Two water tubes have to enter a vacuum chamber together, through one hole, and come out again for service with their fittings on. This port is the fixed half of that joint; the tubes are sealed into a plug on top of it.

Heights are from the baseplate's top. The plate is 20 mm thick with a 26 mm hole; an M25 x 1.5 nut, 6 mm high, clamps from below. An O-ring of 30 x 2.5 mm seals on the plate's top. The plug's flat collar, 30 mm across, lies at height 41, with a 16.8 mm pilot reaching 4 mm down and a 20 x 2 mm O-ring under the collar. A union nut with a 32 mm thread draws it down.

The tubes' ends are 5 mm across, at (4.1,4.1) and (-4.1,-4.1) from the axis. Squeeze static O-rings by 20 to 28%. Air is inside the port, vacuum outside. 80 a year.

The tube ends fix the bore: they lie 5.8 mm off the axis and reach 8.3, so 17 mm lets both through and also takes the plug's pilot.

The port is turned in one piece from 304, so its only joints between air and vacuum are the two O-rings. A 30 mm step, 1.9 mm high, centres the lower ring and limits its squeeze to 24%. The upper ring lies in a face groove 1.5 mm deep, which gives 25%.

The shank is 25.4 mm with an M25 x 1.5 thread and ends 36 mm down, well past the nut. The 38 mm head is knurled in its upper part, to hold while the nut is tightened below. Above it a 22 mm neck with 2.5 mm of wall carries the 32 mm thread, from height 33 to 41.

CAD program (build123d, mm):

```python
"""Water port. The upper ring of its head is knurled."""

from math import copysign
from build123d import *

COARSE = {2: 0.4, 3: 0.5, 4: 0.7, 5: 0.8, 6: 1, 8: 1.25, 10: 1.5, 12: 1.75, 14: 2}  # ISO metric pitches
BASE_T = 20
PORT_SHANK = 25.4
PORT_THREAD = 25
PORT_PITCH = 1.5
PORT_L = 36
PORT_HEAD_D = 38
PORT_HEAD_H = 12
PORT_STEP = (30, 1.9)  # centres the O-ring and sets its squeeze, in place of a face groove
WATER_HEAD_H, WATER_NECK, WATER_BORE, WATER_RING, UNION_THREAD, UNION_Z = 19, 22, 17, (9, 11), 32, (33, 41)
UNION_GROOVE = (19.8, 25.2, 1.5)
CUT, HERE = Mode.SUBTRACT, [(0, 0)]


def outline(*corners):
    """A polygon of (x, y) corners; (x, y, r) is rounded."""
    with BuildSketch() as sketch:
        Polygon(*[c[:2] for c in corners], align=None)
        for x, y, r in (c for c in corners if len(c) == 3):
            fillet(sketch.vertices().sort_by_distance((x, y, 0))[0], r)
    return sketch.sketch


def pad(sketch, z0, z1, on=Plane.XY, mode=Mode.ADD):
    extrude(on.offset(z0) * sketch, z1 - z0, dir=on.z_dir, mode=mode)


def boss(d, z0, z1, at=HERE, on=Plane.XY, mode=Mode.ADD):
    with BuildSketch() as sketch:
        with Locations(*at):
            Circle(d / 2)
    pad(sketch.sketch, z0, z1, on, mode)


def bore(d, z0, z1, at=HERE, on=Plane.XY):
    boss(d, z0, z1, at, on, CUT)


def turned(*profile, on=Plane.XY, mode=Mode.ADD):
    """A profile of (radius, z), revolved."""
    revolve(on.location * (Plane.XZ * outline(*profile)), Axis(on.origin, on.z_dir), mode=mode)


def ring(inner, outer, z0, z1, mode=Mode.ADD):
    turned((inner / 2, z0), (outer / 2, z0), (outer / 2, z1), (inner / 2, z1), mode=mode)


def rod(d, z0, z1, edge=0.5):
    """A round bar with both ends chamfered."""
    turned((0, z0), (d / 2 - edge, z0), (d / 2, z0 + edge), (d / 2, z1 - edge), (d / 2 - edge, z1), (0, z1))


def root_of(d, pitch=None):
    """The diameter just under an outside thread."""
    return round(d - 1.3 * (pitch or COARSE[d]), 1)


def threaded_end(d, shoulder, tip, relief=0, pitch=None):
    """An outside thread, chamfered to its root, with a relief groove at the shoulder."""
    r, root, out = d / 2, root_of(d, pitch) / 2, copysign(1, tip - shoulder)
    neck = [(root, shoulder), (root, shoulder + out * relief)] if relief else []
    turned((0, shoulder), *neck, (r, shoulder + out * relief), (r, tip - out * (r - root)), (root, tip), (0, tip))


def port_blank(head=PORT_HEAD_H):
    """A 1 inch baseplate bolt: a head with the step for its O-ring, a shank and an M25 x 1.5 thread."""
    rod(PORT_HEAD_D, PORT_STEP[1], head)
    boss(PORT_HEAD_D, PORT_STEP[1], head - 1)
    boss(PORT_STEP[0], 0, PORT_STEP[1])
    boss(PORT_SHANK, 4 - BASE_T, 0)
    threaded_end(PORT_THREAD, 0, -PORT_L, pitch=PORT_PITCH)


with BuildPart() as port:
    port_blank(WATER_HEAD_H)
    ring(PORT_HEAD_D - 3, PORT_HEAD_D, *WATER_RING, CUT)
    boss(WATER_NECK, WATER_HEAD_H, UNION_Z[0])
    rod(UNION_THREAD, *UNION_Z, 0.7)
    ring(*UNION_GROOVE[:2], UNION_Z[1] - UNION_GROOVE[2], UNION_Z[1], CUT)
    bore(WATER_BORE, -PORT_L, UNION_Z[1])

result = port.part
```
